- Carries the rotor of a 2 kW servo motor and drives the customer's machine.
- Stations from the mounting face, positive toward the encoder:
  - customer's hub: plain 35 +0.010/0, from -79, 75 usable
  - oil seal: 40 mm lip, -3 to 2
  - front bearing: bore 40, 4 to 22, takes thrust both ways
  - rotor core with end rings: bore 45, 26 to 70
  - rear bearing: bore 30, 73 to 89, free to slide in its housing
  - brake hub: bore 25, 97 to 117, key 8 x 7 x 18, held endways
  - encoder coupling: 14 across; needs a 3 mm tongue, 4 long, ending at 142
- Loads at the drive end: 2,058 N radial, 980 N thrust, 28.6 N m peak. The brake can put 68 N m through its hub.
- Up to 3,000 rpm, about 105 °C at the seal.
- 6,000 a year.

At the drive end, bending governs, not torque. At the end of the usable length the radial load has a lever of 75 mm, which gives 154 N m and 37 MPa in the 35 mm section. Plain C45 is ample for that, and a 1.2 mm fillet eases the corner. The sharp circlip groove ahead of the front bearing is the weaker spot: a lever of 83 mm gives 171 N m and 33 MPa in its 37.5 mm, or about 100 MPa with a notch factor of 3. Even unhardened C45 endures some 200 MPa in rotating bending, so it still holds. The motor's peak torque adds only 3.4 MPa of shear, and the brake's 68 N m, which reaches the drive end when it holds the machine, 8.1 MPa.

The order of assembly sets the steps. From a 49 mm collar at 22 to 26, the diameters fall rearward through 45, 38, 30, 25 and 14, so rotor, bearing and hub slide on from the rear. The front bearing goes on from the other side, against the same collar. A circlip groove ahead of it takes the thrust the other way, and a second groove holds the brake hub.

The shaft is turned from bar and the seats are ground: 0.01 mm oversize for the bearings, 0.06 for the rotor core. The 25 mm seat is 0.02 under size, so the hub slides on by hand. The keyway and the chamfered tongue are milled.

The seal's track is hardened. At 3,000 rpm the lip runs at 6.3 m/s and would wear a groove into plain C45, which has only some 200 HB; above 4 m/s a track needs about 55 HRC. So the 40 mm seat is induction-hardened to 55 HRC before it is ground. For the lip, 0.5 mm of depth would do, but the layer is at least 2 mm deep after grinding: the circlip groove in this seat is 1.25 mm deep, and so ends in hard steel and not in the tension beneath the layer. The groove is cut after the hardening, with a boron nitride tool, because its sharp edges could crack in the quench.

The part in FreeCAD (millimetres):

```python
"""Shaft."""

from math import sqrt
import FreeCAD as App
import Part
from FreeCAD import Vector

LEAD = 0.5  # lead-in chamfers
FLANGE_L = 21
FRONT_BORE = 40
FRONT_W = 18
FRONT_X = 4
HOUSING_L = 52
SHEET_T = 0.5
SHEETS = 80
STACK_X = 28
STACK_L = SHEETS * SHEET_T
CORE_BORE = 45
CORE_SHRINK = 0.06
BALANCE_T = 2
SHAFT_D, SHAFT_L, SHAFT_USABLE, SHAFT_FILLET, CENTRE_D = 35, 79, 75, 1.2, 6
COLLAR_D, SHOULDER_D, BEARING_GRIP = 49, 38, 0.01
HUB_BORE, HUB_X, HUB_L, HUB_PLAY, HUB_END_PLAY = 25, 97, 20, 0.02, 0.2
KEY_W = 8
KEY_H = 7
KEY_L = 18
KEY_DEPTH = 4
CLIP_GROOVE_D = 23.9
CLIP_GROOVE_W = 1.3
THRUST_GROOVE_D = 37.5
THRUST_GROOVE_W = 1.85
TAIL_D, TAIL_X, TAIL_END, TONGUE, TONGUE_L = 14, 122, 142, 3, 4
REAR_BORE = 30
HOUSING_X = FLANGE_L
BRACKET_X = HOUSING_X + HOUSING_L
STACK_END = STACK_X + STACK_L
CLIP_X = HUB_X + HUB_L + HUB_END_PLAY


def polygon(points):
    """A flat face with the given corners."""
    return Part.Face(Part.makePolygon([*points, points[0]]))


def revolved(points):
    """A section turned about Z."""
    section = polygon([Vector(x, 0, z) for x, z in points])
    return section.revolve(Vector(0, 0, 0), Vector(0, 0, 1), 360)


def groove(outside, inside, start, width):
    return revolved([(inside / 2, start), (outside / 2, start), (outside / 2, start + width), (inside / 2, start + width)])


def step(d, start, end, before=0, after=0):
    """One diameter of a shaft, with the chamfers at its ends."""
    r = d / 2
    return [*([(r - before, start)] if before else []), (r, start + before), (r, end - after), *([(r - after, end)] if after else [])]


SHAFT_SHOULDER = SHAFT_USABLE - SHAFT_L
SHAFT_STEPS = [  # diameter, from, to, chamfer before, chamfer after, ground
    (SHAFT_D, -SHAFT_L, SHAFT_SHOULDER, 1, 0, True),
    (FRONT_BORE + BEARING_GRIP, SHAFT_SHOULDER, FRONT_X + FRONT_W, 1, 0, True),  # induction-hardened to 55 HRC before grinding, for the seal's lip
    (COLLAR_D, FRONT_X + FRONT_W, STACK_X - BALANCE_T, 0, 0, False),
    (CORE_BORE + CORE_SHRINK, STACK_X - BALANCE_T, STACK_END + BALANCE_T + 1, 0, 1, True),
    (SHOULDER_D, STACK_END + BALANCE_T + 1, BRACKET_X, 0, LEAD, False),
    (REAR_BORE + BEARING_GRIP, BRACKET_X, HUB_X, 0, LEAD, True),
    (HUB_BORE - HUB_PLAY, HUB_X, TAIL_X, 0, 1, True),
    (TAIL_D, TAIL_X, TAIL_END, 0, 0, False)]


def keyway():
    """A round-ended slot along the shaft, open toward +Y."""
    r, y = KEY_W / 2, HUB_BORE / 2 - KEY_DEPTH
    middle = HUB_X + HUB_L / 2
    low, high = middle - KEY_L / 2 + r, middle + KEY_L / 2 - r
    outline = Part.Wire([
        Part.LineSegment(Vector(r, y, low), Vector(r, y, high)).toShape(),
        Part.Arc(Vector(r, y, high), Vector(0, y, high + r), Vector(-r, y, high)).toShape(),
        Part.LineSegment(Vector(-r, y, high), Vector(-r, y, low)).toShape(),
        Part.Arc(Vector(-r, y, low), Vector(0, y, low - r), Vector(r, y, low)).toShape()])
    return Part.Face(outline).extrude(Vector(0, KEY_H, 0))


def cut_tongue(shape, tip, way):
    """Two chamfered flats that leave the tongue of an Oldham coupling, lying along X and pointing to +Z (way 1) or -Z."""
    half, root = TONGUE / 2, tip - way * TONGUE_L
    for side in (1, -1):
        flat = polygon([Vector(-TAIL_D, side * y, z) for y, z in ((half - LEAD, tip), (half, tip - way * LEAD), (half, root), (TAIL_D, root), (TAIL_D, tip))])
        shape = shape.cut(flat.extrude(Vector(2 * TAIL_D, 0, 0)))
    return shape


shaft = revolved([(0, CENTRE_D / 2 * sqrt(3) - SHAFT_L), (CENTRE_D / 2, -SHAFT_L), *[p for s in SHAFT_STEPS for p in step(*s[:5])], (0, TAIL_END)])
corner = [e for e in shaft.Edges
          if isinstance(e.Curve, Part.Circle)
          and abs(e.Curve.Radius - SHAFT_D / 2) < 1e-4
          and abs(e.Curve.Center.z - SHAFT_SHOULDER) < 1e-4]
shaft = shaft.makeFillet(SHAFT_FILLET, corner)
shaft = shaft.cut(keyway())
shaft = shaft.cut(groove(FRONT_BORE + 1, THRUST_GROOVE_D, FRONT_X - THRUST_GROOVE_W, THRUST_GROOVE_W))  # cut after the hardening
shaft = shaft.cut(groove(HUB_BORE + 1, CLIP_GROOVE_D, CLIP_X, CLIP_GROOVE_W))
shaft = cut_tongue(shaft, TAIL_END, 1)

result = shaft.removeSplitter()
Part.show(result)
```
